- Intermediate gear in a toy's flat gear train, used in two places.
- Runs on a fixed upright 2 mm steel pin, on a 6 mm thrust boss whose top is height 0. A cover boss stands over it at 9.9.
- Place one: between two 16-tooth gears, each 16 mm away.
- Place two: between a 20-tooth gear 18 mm away and a 24-tooth gear 20 mm away.
- All mates are module 1, with teeth from height 0 to at least 3.7.
- In place one, a flange of 11 mm radius on a neighbour's axis, 16 mm away, turns above the teeth. Its underside is at 3.9.
- Load: 28 N at each mesh when the clutch slips, in both directions.
- Greased, indoors.
- 100,000 a year for both places.

Both sets of centres come out at 16 teeth, so one gear serves both places. The teeth are 3.7 mm wide and pass 0.2 mm under the neighbour's flange.

That gap decides the hub. With 0.12 mm of play on the pin, a bore only 3.7 mm long would let the gear rock on the edge of the 6 mm boss. The tooth tips would rise by 0.12 × (8.9 + 3) / 3.7 = 0.39 mm, and they would rub. I extend the bore to 9.6 mm with a slim hub, which cuts the rise to about 0.15 mm. The hub also leaves 0.3 mm of float under the cover. That is more than the gap, so it is the gear's own weight that keeps the teeth off the flange while the toy stands upright. Tipped over, they can touch it, but with only that weight, about a gram, behind them.

The teeth are thinned for backlash and run straight in below the base circle, so their roots are only 1.35 mm thick, not counting the radius in their corners. Where one tooth carries the whole 28 N, the force acts 1.3 mm above the root, and the teeth see 6 × 28 × 1.3 / (3.7 × 1.35²) = 32 MPa. Nearer the tip a second pair shares the load. Damp nylon yields at about 45 MPa, so it takes the clutch's slip, but with a margin of only 1.4. In sharp root corners the reversing load would start cracks, so they have a radius of 0.3 mm. It ends 0.27 mm above the root, and the mates' tips stop at 0.3 mm, so they clear it. A shallow ring-shaped recess in the upper face evens out the section between rim and hub. The mould parts at the flat lower face.

CAD program (CadQuery, mm):

```python
"""Deck idler 16."""

from math import acos, cos, degrees, hypot, pi, radians, sin, tan
import cadquery as cq

draft = 0.6
wall = 1.8
axle_run_d = 2.12
lead_in = 0.3
hub_d = 5.4
pressure_angle, addendum, dedendum = 20, 0.9, 1.2
coarse = 1
backlash = 0.22
tooth_root_r = 0.3
flat_gear_w = 3.7
gear_z = 15.4
hub_top = 25


def polar(r, angle):
    return r * cos(radians(angle)), r * sin(radians(angle))


def involute(angle):
    return tan(angle) - angle


def teeth(z, m, width):
    """An involute gear with a tooth on +X."""
    r, slant = m * z / 2, radians(pressure_angle)
    base = r * cos(slant)
    tip, root = r + addendum * m, r - dedendum * m
    thick = pi * m / 2 - backlash

    def at(q, side, k):
        half = degrees(thick / (2 * r) + involute(slant) - involute(acos(min(base / q, 1))))
        return polar(q, 360 * k / z + side * half)

    middle = (base + tip) / 2
    outline = cq.Workplane("XY").moveTo(*at(root, -1, 0))
    for k in range(z):
        if k > 0:
            outline = outline.lineTo(*at(root, -1, k))
        outline = (
            outline.lineTo(*at(base, -1, k))
            .threePointArc(at(middle, -1, k), at(tip, -1, k))
            .lineTo(*at(tip, 1, k))
            .threePointArc(at(middle, 1, k), at(base, 1, k))
            .lineTo(*at(root, 1, k))
        )
    return outline.close().extrude(width)


def turned(points):
    """A round body about Z, from its (radius, height) section."""
    return cq.Workplane("XZ").polyline(points).close().revolve(360, (0, 0), (0, 1))


def make_deck_idler(z):
    top = hub_top - gear_z
    root = coarse * (z / 2 - dedendum)

    # The load reverses, and would crack the teeth from sharp root corners
    gear = (
        teeth(z, coarse, flat_gear_w)
        .edges("|Z")
        .filter(lambda e: abs(hypot(e.Center().x, e.Center().y) - root) < 0.01)
        .fillet(tooth_root_r)
    )

    # The dished face, drafted toward its floor
    inner, outer = 6.4 / 2, root - 3.6 / 2
    slope = (flat_gear_w - wall) * tan(radians(draft))
    dish = turned([
        (inner, flat_gear_w),
        (outer, flat_gear_w),
        (outer - slope, wall),
        (inner + slope, wall),
    ])

    # The long bearing of a gear that turns on an upright pin
    hub_r = (hub_d - 0.6) / 2
    hub = turned([
        (0, flat_gear_w),
        (hub_r + (top - flat_gear_w) * tan(radians(draft)), flat_gear_w),
        (hub_r, top),
        (0, top),
    ])
    bore = cq.Workplane("XY").circle(axle_run_d / 2).extrude(top)

    # A 45 degree lead-in at the mouth of the bore
    return (
        gear.cut(dish)
        .union(hub)
        .cut(bore)
        .faces(">Z")
        .edges(cq.selectors.RadiusNthSelector(0))
        .chamfer(lead_in)
    )


result = make_deck_idler(16)
```
